Rain must not enter a camera head through the gaps round two sealed cameras in its open face. This part shuts them. Datum: middle of the head's underside, seen from the front, mm.

- Mouth of the head: 181 wide, from 2.5 up to 61.5 at the sides and 64.5 in the middle; upper corners R4.5
- Stereo camera: 175 x 30 with round ends, centred 37 up
- Lens barrel: 13 diameter, centred 56 to one side and 12.5 up
- A flat plate lies behind and a thin cover in front, 3 apart; both have 0.3 of play round every edge
- No screws may pierce it; it must come out forward together with the plate and cameras
- IP54, sun on the cover, frost
- Five a year

The gaps are edges rather than faces, so the seal has to press sideways on the head's wall, the camera and the lens. I use closed-cell EPDM foam, 3 mm thick to fill the space between plate and cover, with adhesive on both faces in place of screws.

Every edge is cut 0.8 mm over size. The outside is 182.6 mm wide for a 181 mm mouth, the camera's slot is 173.4 x 28.4 mm, and the lens hole is 11.4 mm. Pushed in, the foam squeezes on all three edges and bridges the 0.3 mm of play that the stiff parts need.

The narrowest webs, beside the camera's ends and between camera and lens, are 4.6 mm when free and 3 mm as fitted. The plate and cover hold them flat. The outline is laser-cut from sheet, so it needs no die.

The model, in CadQuery:

```python
"""Face gasket. Closed-cell EPDM, self-adhesive on both faces, between camera plate and face cover. It is drawn free:
its three edges press on the head's wall, the stereo camera and the lens, and it comes out with the plate."""

import cadquery as cq

MAST_W = 186
MAST_R = 7
HEAD_Z = 751
HEAD_H = 64
HEAD_CROWN = 3
HEAD_WALL = 2.5
FACE_GASKET_T = 3
FACE_SQUEEZE = 0.8
CAMERA_W = 175
CAMERA_H = 30
CAMERA_Z = 788
LENS_Y = 56
LENS_Z = 763.5
LENS_D = 13


def head_front(inset, thickness):
    """The head's outline from the front, with its crowned top, inset all round; its underside is at 0."""
    half, top = MAST_W / 2 - inset, HEAD_H - inset
    return (
        cq.Workplane("XY")
        .moveTo(-half, top)
        .lineTo(-half, inset)
        .lineTo(half, inset)
        .lineTo(half, top)
        .threePointArc((0, top + HEAD_CROWN), (-half, top))
        .close()
        .extrude(thickness)
        .edges("|Z")
        .edges(">Y")
        .fillet(MAST_R - inset)
    )


def head_face(play, thickness):
    """What fills the head's mouth round both cameras, with that play on every edge."""
    camera = (
        cq.Workplane("XY", origin=(0, CAMERA_Z - HEAD_Z, 0))
        .slot2D(CAMERA_W + 2 * play, CAMERA_H + 2 * play)
        .extrude(thickness)
    )
    lens = (
        cq.Workplane("XY", origin=(LENS_Y, LENS_Z - HEAD_Z, 0))
        .circle(LENS_D / 2 + play)
        .extrude(thickness)
    )
    return head_front(HEAD_WALL + play, thickness).cut(camera).cut(lens)


result = head_face(-FACE_SQUEEZE, FACE_GASKET_T)
```
